It holds a motor and a ball screw's bearings in line on a stage's base. Datum: under the motor's face, base top; x along the screw; millimetres.

- Motor: NEMA 11, 28 square, axis z 17, pilot 22 × 2, M2.5 on a 23 square, screwed from the bracket's side.
- Coupling: diameter 16, x 2.4 to 18.4. A key reaches its clamp screw at x 4.9, y 5 from above.
- Lock nut: 13.9 across corners, x 18.7 to 21.2, reached from above. Its 6 mm collar continues to the bearings.
- Bearings: outside 11, x 23 to 31, outer rings 0.3 proud. Cover 20 × 16, four M2 at (±6.5, ±4.5) from the axis.
- Base: M4 at x 11 and 25, entering 6; 3 mm dowels at (5, −5.5), (24, 5.5), 4 high.
- Carriage rails sweep to x 28.7 beyond y ±9.9, below z 8.5.
- A 2 mm lead crosses on the base at x 29.1.
- Thrust 335 N. 600 a year.

Motor pilot and bearing seat must share one axis, so both are cut in a single piece of 6061-T6. The second set-up is zeroed on the bore from the first.

A 5.5 mm motor plate leads into a trough with an 18 mm bore, 1 mm clear of the coupling, and then into a 20 mm wide nose. The bearing seat is 11 mm with a 9 mm shoulder hole for the lock nut's collar. The nose ends at x 30.7, which leaves the outer rings 0.3 mm proud.

The top is open over coupling and lock nut, and a 3 mm notch in the motor plate admits the clamp screw's key. Below z 10 the body narrows to 18 mm. That clears the carriage's rails and gives a driver its way to the lower motor screws. A 2.7 × 2.2 mm rebate under the nose passes the lead.

Thrust tips the bracket with 335 × 17 = 5,700 N mm. The worse M4 then takes 5,700 × 17 / (17² + 3²) = 325 N, which is little for its size.

The model, in build123d:

```python
"""Drive bracket."""

from build123d import *

PITCH = {1.6: 0.35, 2: 0.4, 2.5: 0.45, 3: 0.5, 4: 0.7, 5: 0.8}
RUN_OUT = 2  # pitches of drilled hole under a blind thread
LEAD_IN = 0.3
DOWEL_DEPTH = 5.5
DOWEL_SLIP = 3.02
AXIS_Z = 17
CLAMP_GAP = 0.3  # left between the nose and the bearing cover
MOTOR = 28
MOTOR_CHAMFER = 1.5
MOTOR_HOLES = 23
MOTOR_PILOT = 22
PLATE_T, PLATE_H, PLATE_HOLE = 5.5, AXIS_Z + MOTOR / 2, 2.7
TROUGH_END, TROUGH_H = 20.5, 23
TROUGH_BORE, TROUGH_DEPTH, PILOT_DEPTH = 18, 21.5, 2.5
WINDOW_END, WINDOW_W, WINDOW_Z, WINDOW_R = 20, 19, 19, 3
KEY_WAY = 3  # for a key to the coupling's first clamp screw, so that the motor is changed in place
NOSE_W, NOSE_H, NOSE_CHAMFER = 20, 25, 2.5
KEEL_W, KEEL_H, KEEL_R = 18, 10, 3.2  # narrowed for the lower motor screws and the outer rails
REBATE_W, REBATE_H = 2.7, 2.2  # keeps the sensor lead down, out of the rails' way
BEARING_D = 11
BEARING_W = 4
BEARING_X = 23
SHOULDER_BORE = 9
COVER_X = BEARING_X + 2 * BEARING_W
NOSE_END = COVER_X - CLAMP_GAP  # the cover bears on the outer rings alone; its screws take 0.15 N m, crosswise, with threadlocker
COVER_TAP = 5.8
COVER_HOLES = [(-6.5, -4.5), (6.5, -4.5), (6.5, 4.5), (-6.5, 4.5)]
BRACKET_SCREWS, BRACKET_TAP = [(11, 0), (25, 0)], 7.2
BRACKET_DOWELS = [(5, -5.5), (24, 5.5)]
COUPLING_HUB = 5
COUPLING_X = 2.4
CLAMP_OFFSET = 5
ON_FLOOR = (Align.CENTER, Align.CENTER, Align.MIN)
HANGING = (Align.CENTER, Align.CENTER, Align.MAX)


def level(z):
    return Plane.XY.offset(z)


def underside(z, points):
    """Places on a face that looks down."""
    return [Location((x, y, z), (180, 0, 0)) for x, y in points]


def end_face(x, z, way=1):
    """A face square to x that looks toward way, with its own y upright."""
    return Plane((x, 0, z), x_dir=(0, way, 0), z_dir=(way, 0, 0))


def drilled(d, depth):
    Cylinder(d / 2, depth, align=HANGING, mode=Mode.SUBTRACT)


def seat(d, depth, lead=LEAD_IN):
    """A bore with a lead-in chamfer."""
    drilled(d, depth)
    Cone(d / 2, d / 2 + lead, lead, align=HANGING, mode=Mode.SUBTRACT)


def tapped(d, depth):
    """A blind thread and the drilled hole under it."""
    drilled(d, depth)
    drilled(d - PITCH[d], depth + RUN_OUT * PITCH[d])


with BuildPart() as bracket:
    with BuildSketch(Plane.YZ) as plate:  # motor plate
        Rectangle(MOTOR, PLATE_H, align=(Align.CENTER, Align.MIN))
        chamfer(plate.vertices().group_by(Axis.Y)[-1], MOTOR_CHAMFER)
    extrude(amount=PLATE_T)
    with BuildSketch(Plane.YZ):  # trough round the coupling
        Rectangle(MOTOR, TROUGH_H, align=(Align.CENTER, Align.MIN))
    extrude(amount=TROUGH_END)
    with BuildSketch(Plane.YZ.offset(TROUGH_END)) as nose:  # bearing housing
        Rectangle(NOSE_W, NOSE_H, align=(Align.CENTER, Align.MIN))
        chamfer(nose.vertices().group_by(Axis.Y)[-1], NOSE_CHAMFER)
    extrude(amount=NOSE_END - TROUGH_END)
    with BuildSketch(Plane.YZ.offset(PLATE_T)):  # way for a driver to the lower motor screws
        with Locations([(s * (KEEL_W / 2 + KEEL_H), 0) for s in (-1, 1)]):
            RectangleRounded(2 * KEEL_H, 2 * KEEL_H, KEEL_R)
    extrude(amount=NOSE_END, mode=Mode.SUBTRACT)
    with BuildSketch(level(WINDOW_Z)), Locations(((PLATE_T + WINDOW_END) / 2, 0)):
        RectangleRounded(WINDOW_END - PLATE_T, WINDOW_W, WINDOW_R)
    extrude(amount=TROUGH_H - WINDOW_Z, mode=Mode.SUBTRACT)
    with BuildSketch(level(TROUGH_H)):  # open over the lock nut and the first clamp screw
        with Locations((PLATE_T, 0)):
            Rectangle(TROUGH_DEPTH - PLATE_T, MOTOR, align=(Align.MIN, Align.CENTER))
        SlotCenterPoint((PLATE_T + KEY_WAY / 2, CLAMP_OFFSET), (COUPLING_X + COUPLING_HUB / 2, CLAMP_OFFSET), KEY_WAY)
    extrude(amount=PLATE_H - TROUGH_H, mode=Mode.SUBTRACT)
    with Locations((NOSE_END, 0)):
        Box(2 * REBATE_W, MOTOR, REBATE_H, align=ON_FLOOR, mode=Mode.SUBTRACT)
    with Locations(end_face(0, AXIS_Z, -1)):  # NEMA 11 face
        seat(MOTOR_PILOT, PILOT_DEPTH)
        drilled(TROUGH_BORE, TROUGH_DEPTH)
        with GridLocations(MOTOR_HOLES, MOTOR_HOLES, 2, 2):
            drilled(PLATE_HOLE, PLATE_T)
    with Locations(end_face(NOSE_END, AXIS_Z)):  # H7 seat of the screw bearings
        seat(BEARING_D, NOSE_END - BEARING_X)
        drilled(SHOULDER_BORE, NOSE_END - TROUGH_DEPTH)
        with Locations(COVER_HOLES):
            tapped(2, COVER_TAP)
    with Locations(underside(0, BRACKET_SCREWS[:1])):
        drilled(4, AXIS_Z)
    with Locations(underside(0, BRACKET_SCREWS[1:])):
        tapped(4, BRACKET_TAP)
    with Locations(underside(0, BRACKET_DOWELS)):
        seat(DOWEL_SLIP, DOWEL_DEPTH)

result = bracket.part
```
